This rotating tube joins a robot's elbow to its wrist; we need 1,500 a year. Measure from the wrist joint face towards the elbow, and across from the axis. The wrist is held by four M8 screws at (±54, 38) and (±26, −54), with 6 mm pins at (0, 53) and (0, −55). A seal lip runs on 80 mm diameter at 377–387. Taper bearings sit at 388–408 (bore 70) and 467–484 (bore 65), followed by an M65×2 locknut. A gear pilots on 62 mm at 499–504 and takes eight M5 screws on a 50 mm circle. A 28 mm shaft runs through the middle in 37 mm bearings at both ends, 7 mm wide; at the wrist a 37 mm seal, 6 mm wide, sits outside the bearing. A pinion in the wrist turns at (−41, −18): its 22 mm end washer stands 2 mm through the joint face, and its 10 mm screw head 8 mm. A zeroing gauge needs a 4 mm H7 hole, 6 mm deep, in the side at 368, at (70, 0). Loads are 600 N acting 250 mm beyond the wrist face, 440 N from the wrist acting 130 mm beyond it, and 200 Nm of torque. It gets hosed down.

Bending is greatest at the front bearing: 600 × 0.648 + 440 × 0.528 = 620 Nm. The journal there is 70 mm outside and 48 inside, so the stress is 620 Nm / 26.2 cm³ = 24 MPa. Stiffness therefore chooses the material. Ductile iron bends 2.4 times less than aluminium of the same shape, and bearing seats and thread can be cut straight into it.

Sand casting over one core gives a hollow tube with a wall of about 9 mm. It tapers from 102 mm at the elbow end to 84 near the wrist, as the moment falls. An 18 mm flange spreads out to the wrist screws and is 16 mm thick under each head. The journals step down from 80 to 62 mm, so seal, bearings, nut and gear all go on from the elbow end. The core leaves 32 mm at both ends, which clears the shaft by 2 mm all round, and the two 37 mm seats are bored there. The outside is painted.

CAD program (CadQuery, mm):

```python
"""Forearm. The wrist joint face lies at x = -630, and +x leads to the elbow; places across are (y, z)."""

from math import radians, sin, sqrt, tan
import cadquery as cq


def oblong(u0, u1, v0, v1, r):
    return [(u1, v1, r), (u0, v1, r), (u0, v0, r), (u1, v0, r)]


FOREARM_LENGTH = 795
EDGE = 0.5
LEAD_IN = 0.6
BEARING_FIT = 0.01
END_FLOAT = 1  # behind the outer ring of a floating bearing
GEAR_MODULE, GEAR_TEETH = 1.25, 36
HYPOID_OFFSET = 18
NOSE_END = -254
TUBE_END, WRIST_FACE, WRIST_FLANGE = -126, 165, 16
FOREARM_END = WRIST_FACE - FOREARM_LENGTH
# corners (radius, x, corner radius)
FOREARM_OUTSIDE = [(0, FOREARM_END + 4, 0), (60, FOREARM_END + 4, 0), (58, -606, 10), (42, -580, 30), (51, -318, 20), (69, -296, 30), (70 - 2 / 43, NOSE_END - 1, 0), (0, NOSE_END - 1, 0)]
FOREARM_ROOM = [(0, -660, 0), (16, -660, 0), (16, -606, 0), (33, -585, 10), (42, -312, 10), (56, -290, 10), (56, -268, 8), (24, -264, 6), (24, -160, 0), (16, -148, 0), (16, -96, 0), (0, -96, 0)]
JOURNAL = [(80, 13), (70 + BEARING_FIT, 22), (67, 55), (65, 33), (62 + BEARING_FIT, 6)]
WRIST_SCREWS = [(-54, 38), (54, 38), (-26, -54), (26, -54)]
WRIST_DOWELS = [(0, 53), (0, -55)]
PINION_5 = (-sqrt((GEAR_MODULE * GEAR_TEETH) ** 2 - HYPOID_OFFSET ** 2), -HYPOID_OFFSET)


def contour(workplane, outline):
    """A closed wire through corners (u, v, radius)."""
    spots, ends = [cq.Vector(u, v, 0) for u, v, _ in outline], []
    for k, here in enumerate(spots):
        r = outline[k][2]
        if not r:
            ends.append([here])
            continue
        back = (spots[k - 1] - here).normalized()
        ahead = (spots[(k + 1) % len(spots)] - here).normalized()
        half = back.getAngle(ahead) / 2
        ends.append([
            here + back * (r / tan(half)),
            here + (back + ahead).normalized() * (r / sin(half) - r),
            here + ahead * (r / tan(half)),
        ])
    workplane = workplane.moveTo(ends[-1][-1].x, ends[-1][-1].y)
    for corner in ends:
        workplane = workplane.lineTo(corner[0].x, corner[0].y)
        if len(corner) > 1:
            workplane = workplane.threePointArc(corner[1].toTuple(), corner[2].toTuple())
    return workplane.close()


def spun(outline):
    """A section of corners (radius, x, corner radius), revolved about the x axis."""
    return contour(cq.Workplane("YX"), outline).revolve(360, (0, 0, 0), (0, 1, 0))


def cutter(section):
    """A section of corners (radius, depth), revolved about z; the mouth is at z = 0."""
    return cq.Workplane("XZ").polyline(section).close().revolve(360, (0, 0, 0), (0, 1, 0))


def drill(steps, point=20):
    """A stepped hole of (diameter, depth) with a conical end."""
    section, z = [(0, -1)], -1
    for d, depth in steps:
        section += [(d / 2, z), (d / 2, depth)]
        z = depth
    section.append((0, z + d / 2 * tan(radians(point))))
    return cutter(section)


def seat(d, depth):
    """A bearing seat with a lead-in."""
    r = d / 2
    return cutter([(0, -1), (r + LEAD_IN, -1), (r + LEAD_IN, 0), (r, LEAD_IN), (r, depth), (0, depth)])


def placed(tool, places):
    return places.eachpoint(lambda place: tool.val().moved(place), True)


wrist_face = cq.Workplane("YZ", origin=(FOREARM_END, 0, 0))
tube_face = cq.Workplane("ZY", origin=(TUBE_END, 0, 0))  # looks into the tube

# wrist flange and outside
forearm = (
    cq.Workplane("YZ", origin=(FOREARM_END, 0, 0))
    .rect(150, 124)
    .extrude(WRIST_FLANGE + 2)
    .edges("|X")
    .fillet(42)
    .faces(">X")
    .edges()
    .fillet(6)
    .union(spun(FOREARM_OUTSIDE))
)
forearm = forearm.cut(
    cq.Workplane("YZ", origin=(FOREARM_END + WRIST_FLANGE, 0, 0))
    .pushPoints(WRIST_SCREWS)
    .circle(17 / 2)
    .extrude(60 - WRIST_FLANGE)
)

# flats for the name plates
flat = contour(
    cq.Workplane("XZ", origin=(-440, -44.5, 0)).transformed(rotate=(0, -2, 0)).workplane(offset=-12),
    oblong(-122, 112, -27, 27, 20),
)
flat = contour(flat.workplane(offset=14.5), oblong(-114, 104, -19, 19, 14)).loft(ruled=True)
forearm = forearm.union(flat).union(flat.mirror("XZ"))

# journal, with every free edge chamfered
x = NOSE_END - 1
journal = [(0, x)]
for d, run in JOURNAL:
    journal += [(d / 2, x), (d / 2, x + run - EDGE), (d / 2 - EDGE, x + run)]
    x += run
journal.append((0, TUBE_END))
forearm = forearm.union(cq.Workplane("YX").polyline(journal).close().revolve(360, (0, 0, 0), (0, 1, 0)))

forearm = forearm.cut(spun(FOREARM_ROOM))

# bearing seats
forearm = forearm.cut(placed(seat(37, 7), tube_face.pushPoints([(0, 0)])))
forearm = forearm.cut(placed(seat(37, 14 + END_FLOAT), wrist_face.pushPoints([(0, 0)])))

# wrist screws and dowels
forearm = forearm.cut(placed(drill([(9, WRIST_FLANGE + 1)]), wrist_face.pushPoints(WRIST_SCREWS)))
forearm = forearm.cut(placed(drill([(6, 9), (5.8, 9.5)]), wrist_face.pushPoints(WRIST_DOWELS)))

# room for that pinion's end screw
forearm = forearm.cut(placed(drill([(25, 5)], point=31), wrist_face.pushPoints([PINION_5])))

# M5 threads for the wheel of axis 4
forearm = forearm.cut(placed(drill([(5, 13), (4.2, 14.6)]), tube_face.polarArray(25, 22.5, 360, 8)))

# zero hole
zero_hole = cq.Workplane("XZ", origin=(-262, 70, 0)).pushPoints([(0, 0)])
forearm = forearm.cut(placed(drill([(4, 6), (3.8, 6.5)]), zero_hole))

result = forearm
```
